Design the bearing under the ball of an artificial ankle. It holds the leg down on the foot at every step. Z runs up the leg's axis from the sole under the ball of the foot, X to the toes; millimetres.

- Ball: polished steel, 18 diameter, centre Z 69.5, with an 8 mm neck on each side along Y.
- Floor: a steel plate 14 wide (Y), top at Z 58.26.
- Sides: two pillars, fore and aft, bored together to 22 diameter about the axis. M6 screws stand at X ±13 in 6.4 holes.
- Above: a rubber block begins at Z 67.
- It goes in along X through a fork window 22 wide, then up on to the ball.
- Load: 2,540 N downward at each step; 3,400 N in a test of two million cycles.
- Motion: lean 15° and 7°, tilt 7°, twist 5°, up to 150°/s.
- Greased at assembly; some water may enter. 3,000 a year.

At 150°/s the ball's surface slides at only 24 mm/s, so a greased plastic cup will do. Acetal runs well on polished steel and takes up little water.

The cup has 0.05 mm of play and its rim is at Z 66.4, below the ball's centre, so the ball drops straight in. A 12.2 mm relief along the line of the necks leaves them room. About 200 mm² of projected area remains, and 2,540 N over it gives 13 MPa, or 17 MPa in the test. Whether the wear is acceptable, only that test will show.

The body is as wide as the plate, so its whole floor is supported, with 2.2 mm of acetal under the ball. Its round ends, 21.9 mm across, centre it between the pillars, and hollows round the screws keep it from turning.

It is injection moulded with the parting at the floor and the gate on a flank, so neither mark lies in the cup. Four 2.8 mm holes from below core out the thick corners, which would otherwise sink.

The part in CadQuery (millimetres):

```python
"""Ball socket."""

import cadquery as cq

SCREW_X = 13
SCREW_CLEAR_D = 6.4
SOCKET_BORE = 22
LEAD_IN = 0.5
PIVOT_Z = 69.5
BALL_D = 18
PLATE_UNDER = 53.5
PLATE_T = 4.76
PLATE_W = 14
CUP_RIM_Z, CUP_PLAY, CUP_RELIEF_D, CUP_DRAFT = 66.4, 0.05, 12.2, 0.5  # the socket; the necks tilt and twist in its relief
CUP_CORES, CUP_CORE_D, CUP_CORE_H = (15, 8), 2.8, 3.5  # four holes core out its thick corners
PLATE_TOP = PLATE_UNDER + PLATE_T
FAR = 150  # reaches past any piece's side


def level(z):
    return cq.Workplane("XY", origin=(0, 0, z))


def ball(diameter=BALL_D, lift=0):
    return cq.Workplane("XZ", origin=(0, 0, PIVOT_Z + lift)).sphere(diameter / 2)


def make_ball_socket():
    """The greased cup under the ball. It stands on the pressure plate and takes the fork's whole pull; the pillars centre it, and the screws clock it."""
    outline = (
        cq.Sketch()
        .circle(SOCKET_BORE / 2 - CUP_PLAY)
        .rect(FAR, PLATE_W, mode="i")
        .push([(-SCREW_X, 0), (SCREW_X, 0)])
        .circle(SCREW_CLEAR_D / 2, mode="s")
        .reset()
        .clean()
    )
    cup = level(PLATE_TOP).placeSketch(outline).extrude(CUP_RIM_Z - PLATE_TOP, taper=CUP_DRAFT)
    cup = (
        cup.faces(">Z")
        .edges()
        .filter(lambda e: e.geomType() != "LINE" and abs(e.Center().y) > 1)
        .chamfer(LEAD_IN)
    )
    relief = cq.Workplane("XZ", origin=(0, 0, PIVOT_Z)).circle(CUP_RELIEF_D / 2).extrude(FAR / 2, both=True)
    cores = level(PLATE_TOP).rarray(*CUP_CORES, 2, 2).circle(CUP_CORE_D / 2).extrude(CUP_CORE_H)
    return cup.cut(ball(BALL_D + 2 * CUP_PLAY, CUP_PLAY)).cut(relief).cut(cores)


result = make_ball_socket()
```
